- Carries the flight controller of a six-rotor spraying aircraft on four rubber damper balls, so that its gyros don't feel the rotors.
- Datum: centre of the damper pattern. Balls at x = ±31, y = ±23 mm.
- Each ball has a 7 mm neck that holds a 1.5 mm plate. Its head, 8.6 mm across, stands 2 mm above the plate.
- Each ball has a stiffness of 0.4 N/mm.
- The controller measures 48 (x) by 73 (y) by 17 mm, weighs 87 g and is taped on top, centred.
- The rotors turn at 36 to 47 turns a second. The mount's natural frequency must stay under 23 Hz.
- Dry, closed bay.
- 150 a year.

The balls' necks fix the thickness at 1.5 mm, so this is a flat plate: 6061, laser cut, tumbled and anodised.

Four balls give 1.6 N/mm. The plate weighs about 10 g, so with the controller 97 g hang on them: √(1600 / 0.097) / 2π = 20 Hz. That is well under the slowest rotor speed.

The middle is 44 mm wide, and two round-ended bars, 14 mm wide, reach out to the balls. Each 7 mm hole keeps 3.5 mm of metal round it. The ball heads end 26.7 mm from the centre line and the controller's side is at 24 mm, so they clear it by 2.7 mm.

A 26 x 34 mm window lightens the plate and leaves a 9 mm strip on each side for the tape.

The model, in FreeCAD:

```python
"""Controller cradle."""

import FreeCAD as App
import Part
from FreeCAD import Vector

SHELF_T = 1.5
DAMPER_X = 31
DAMPER_Y = 23
DAMPER_NECK = 7
DAMPERS = [(x, y) for x in (-DAMPER_X, DAMPER_X) for y in (-DAMPER_Y, DAMPER_Y)]
CRADLE_W, CRADLE_EAR, CRADLE_WINDOW = 44, 14, (26, 34)


def upright_edges(shape):
    return [e for e in shape.Edges if e.BoundBox.ZLength > SHELF_T / 2]


def make_ear(y):
    """A slot-shaped bar across the cradle, centred on y."""
    r = CRADLE_EAR / 2
    x = DAMPER_X
    outline = Part.Wire([
        Part.LineSegment(Vector(-x, y - r, 0), Vector(x, y - r, 0)).toShape(),
        Part.Arc(Vector(x, y - r, 0), Vector(x + r, y, 0), Vector(x, y + r, 0)).toShape(),
        Part.LineSegment(Vector(x, y + r, 0), Vector(-x, y + r, 0)).toShape(),
        Part.Arc(Vector(-x, y + r, 0), Vector(-x - r, y, 0), Vector(-x, y - r, 0)).toShape(),
    ])
    return Part.Face(outline).extrude(Vector(0, 0, SHELF_T))


def make_cradle():
    """Carries the flight controller on four damper balls, at 20 Hz: well under the rotors' 36 to 47 turns a second."""
    plate = Part.makeBox(CRADLE_W, 2 * DAMPER_Y, SHELF_T, Vector(-CRADLE_W / 2, -DAMPER_Y, 0))
    plate = plate.multiFuse([make_ear(-DAMPER_Y), make_ear(DAMPER_Y)]).removeSplitter()
    corners = [e for e in upright_edges(plate) if abs(abs(e.CenterOfMass.x) - CRADLE_W / 2) < 0.01]
    plate = plate.makeFillet(3, corners)

    width, height = CRADLE_WINDOW
    window = Part.makeBox(width, height, SHELF_T, Vector(-width / 2, -height / 2, 0))
    window = window.makeFillet(6, upright_edges(window))
    necks = [Part.makeCylinder(DAMPER_NECK / 2, SHELF_T, Vector(x, y, 0)) for x, y in DAMPERS]
    return plate.cut([window] + necks)


result = make_cradle()
Part.show(result)
```
